Two of these connect a row of three LR44 button cells in a toy, one at each end; that makes 400,000 a year.

The cells lie in a plastic well, 12 mm wide and 18.6 long. Measure from the floor at one end wall. The cells are 11.6 mm across and rest on the floor. They are 5.0 to 5.4 mm high, so the row is 15.0 to 16.2 mm long. They are pushed in from above, and must not catch.

In the floor's corners, two posts 3.2 mm high leave a slot of 0.35 mm along the end wall, in which your piece can stand. The posts leave 6.8 mm free between them. From 8.5 mm up, the end wall has a notch 5.6 mm wide and 1.4 deep. The floor is 1.3 mm thick, with a slot 3.5 × 1 mm at the wall; a 0.6 mm wire must be soldered on beneath it. Current peaks at 125 mA.

The contact must follow 0.6 mm of difference in row length at each end, so it is a spring: nickel-plated spring steel strip, 0.2 mm thick, stamped in a progressive die.

A plate 10 mm wide and 9.8 high stands in the slots. It is cut out to a U, from whose foot a tongue 5 mm wide rises at 9° when loaded. The tongue is formed 6° steeper, which gives 0.85 mm of spring travel on the longest row and leaves 0.25 on the shortest, where the tongue still presses with 200,000 × 5 × 0.2³ × 0.25 / (4 × 7³) = 1.5 N. Taken as a plain cantilever 7 mm long, the tongue's root sees 1.5 × 200,000 × 0.2 × 0.85 / 7² = 1,040 MPa on the longest row. That is still high, and short cells have only 0.25 mm to lose, so the tongue's set, and the force left for short cells, must be tested.

Above its crest the tongue turns back and, when loaded, dips 1 mm into the wall's notch. A cell coming down should meet only this ramp. But the tongue is free then, and that limits how steeply it can be formed. An extra 8° would give 1.1 mm of travel, but would bring the tip 1.3 mm forward, to 0.3 mm out from the wall, where a cell that slides down the wall can hook it. The extra 6° bring it 1 mm forward: the free tip lies level with the wall, within 0.1 mm, and a cell's rounded edge rides over it. That holds while the plate lies against the wall. It has 0.15 mm of play in its slot and can lean the tip 0.15 × 10.7 / 3.2 = 0.5 mm or more further out, where a cell can hook it again. So a drop of glue must hold the top of each of the U's legs to the wall, and cells slid down both end walls must be tried too.

The model shows the tongue free, as it is formed; with free = 0 it shows it under load, at 9°.

The 3 mm tail passes through the floor, folds over by 80° to lock the piece, and has a 1 mm eye for the wire.

The model, in CadQuery:

```python
"""Cell contact, as it stands in the empty well, its tongue free. From the floor at the end wall, x runs up and z out from the wall."""

import math
import cadquery as cq

CONTACT_T, CONTACT_W, CONTACT_H, CONTACT_R, CONTACT_GAP = 0.2, 10, 9.8, 1, 0.7
TONGUE_W, TONGUE_ROOT, TONGUE_RUN, TONGUE_TIP, TONGUE_RISE, TONGUE_RETURN = 5, 1, 6.8, 2.4, 9, 58
TONGUE_FREE = 6  # degrees steeper as formed than under load; with 8 the free tip would stand out from the wall and hook a cell
TAIL_W = 3
TAIL_L = 4.4
TAIL_ROOT = 0.4
TAIL_FOLD = 80
TAIL_EYE = 1


def tongue_path(free, side):
    """The line of a contact's tongue, (up the plate, out from the wall), at a distance side from its middle."""
    rise, back, r = math.radians(TONGUE_RISE + free), math.radians(TONGUE_RISE + free - TONGUE_RETURN), CONTACT_R + CONTACT_T / 2
    a = cq.Vector(TONGUE_ROOT, CONTACT_T / 2 + side)
    b = a + cq.Vector(math.sin(rise), 1 - math.cos(rise)) * (r - side)
    c = b + cq.Vector(math.cos(rise), math.sin(rise)) * TONGUE_RUN
    d = c + cq.Vector(math.sin(rise) - math.sin(back), math.cos(back) - math.cos(rise)) * (r + side)
    e = d + cq.Vector(math.cos(back), math.sin(back)) * TONGUE_TIP
    return [(p.x, p.y) for p in (a, b, c, d, e)]


def tail_end(fold):
    """Where a contact's tail runs straight again beyond its fold, and how much of it is left there."""
    at = cq.Location((-TAIL_ROOT, 0, CONTACT_R + CONTACT_T), (0, fold, 0)) * cq.Location((0, 0, -CONTACT_R - CONTACT_T))
    return at, TAIL_L - TAIL_ROOT - math.radians(fold) * (CONTACT_R + CONTACT_T / 2)


fold = TAIL_FOLD
free = TONGUE_FREE  # 0 shows the tongue as it sits under load

end, left = tail_end(fold)

# plate, open around the tongue
window = (
    cq.Workplane("XY")
    .box(CONTACT_H, TONGUE_W + 2 * CONTACT_GAP, CONTACT_T, centered=(False, True, False))
    .translate((TONGUE_ROOT, 0, 0))
)
strip = (
    cq.Workplane("XY")
    .box(CONTACT_H, CONTACT_W, CONTACT_T, centered=(False, True, False))
    .cut(window)
)

# tail: root, fold and straight end with its eye
tail_root = (
    cq.Workplane("XY")
    .box(TAIL_ROOT, TAIL_W, CONTACT_T, centered=(False, True, False))
    .translate((-TAIL_ROOT, 0, 0))
)
strip = strip.union(tail_root)
if fold:
    bend = (
        cq.Workplane("YZ", origin=(-TAIL_ROOT, 0, 0))
        .moveTo(0, CONTACT_T / 2)
        .rect(TAIL_W, CONTACT_T)
        .revolve(fold, (0, CONTACT_R + CONTACT_T, 0), (1, CONTACT_R + CONTACT_T, 0))
    )
    strip = strip.union(bend)
tail = (
    cq.Workplane(cq.Plane(end))
    .moveTo(-left / 2, 0)
    .rect(left, TAIL_W)
    .moveTo(TAIL_EYE - left, 0)
    .circle(TAIL_EYE / 2)
    .extrude(CONTACT_T)
)
strip = strip.union(tail)

# tongue
a, b, c, d, e = tongue_path(free, -CONTACT_T / 2)
a2, b2, c2, d2, e2 = tongue_path(free, CONTACT_T / 2)
tongue = (
    cq.Workplane("XZ")
    .moveTo(*a)
    .radiusArc(b, -(CONTACT_R + CONTACT_T))
    .lineTo(*c)
    .radiusArc(d, CONTACT_R)
    .lineTo(*e)
    .lineTo(*e2)
    .lineTo(*d2)
    .radiusArc(c2, -(CONTACT_R + CONTACT_T))
    .lineTo(*b2)
    .radiusArc(a2, CONTACT_R)
    .close()
    .extrude(TONGUE_W / 2, both=True)
)

result = strip.union(tongue)
```
